In a swinging aluminium cradle, this piece joins an upright cross plate to the two lugs that an actuator rod pushes with up to 170 N. Take the middle of the cross plate's lower edge as datum: that edge is 94 mm long and 9.53 mm thick, with two 12 mm wide tabs 30 mm either side. The lugs hang below, 4.76 mm thick and 20.8 mm apart inside, reaching from 7.7 mm behind the datum to 16.3 mm ahead; each has an 8 mm tab right under the cross plate, and the rod's pin lies 13.7 mm below the joint. All are to be welded, 600 sets a year, for indoor use.

The lugs are 24 mm long and the cross plate only 9.53 mm thick, so welded straight to it they would hang over at both ends. A flat plate between them gives the lugs a full footing and passes their moment on.

That moment is 170 N x 13.7 mm = 2.3 N m, or 97 N at the lugs' ends. The front end lies 11.5 mm beyond the cross plate: over the 30 mm that the lugs span, 4.76 mm of 6061 sees about 10 N/mm2.

The plate is 94 mm wide, like the edge above it, and 38 mm long, which leaves at least 4.5 mm beyond the lugs for the weld. Four slots, each 0.2 mm larger than its tab, place all the neighbours without a fixture for each. The outline is laser-cut, with 6 mm corners because it swings in the open near hands.

The model, in FreeCAD:

```python
"""Cradle foot.

x points ahead and z up. The origin is the middle of the lower face, 1.765 mm ahead of the brief's datum and 4.76 mm below it.
"""

import FreeCAD as App
import Part
from FreeCAD import Vector

PLATE_T = 4.76
BRIDGE_T = 9.53
TENON_PLAY = 0.2  # of the tabs that locate welded plates in their slots
ARM_L = 43
CRADLE_FOOT_X = 40
CRADLE_FOOT_L = 38
CRADLE_FOOT_W = 94
CRADLE_FOOT_R = 6
LUG_Y = 10.4
LUG_TENON = 8
FOOT_TENON = 12
FOOT_TENON_Y = 30
BRIDGE_X = ARM_L - BRIDGE_T / 2
SIDES = (-1, 1)  # near, far


def plate(length, width, x=0, y=0):
    return Part.makeBox(length, width, PLATE_T, Vector(x - length / 2, y - width / 2, 0))


foot = plate(CRADLE_FOOT_L, CRADLE_FOOT_W)
foot = foot.makeFillet(CRADLE_FOOT_R, [e for e in foot.Edges if e.BoundBox.ZLength > PLATE_T / 2])

slots = []
for s in SIDES:  # for the bridge
    slots.append(plate(BRIDGE_T + TENON_PLAY, FOOT_TENON + TENON_PLAY, BRIDGE_X - CRADLE_FOOT_X, s * FOOT_TENON_Y))
for s in SIDES:  # for the lugs
    slots.append(plate(LUG_TENON + TENON_PLAY, PLATE_T + TENON_PLAY, BRIDGE_X - CRADLE_FOOT_X, s * (LUG_Y + PLATE_T / 2)))

result = foot.cut(slots)
Part.show(result)
```
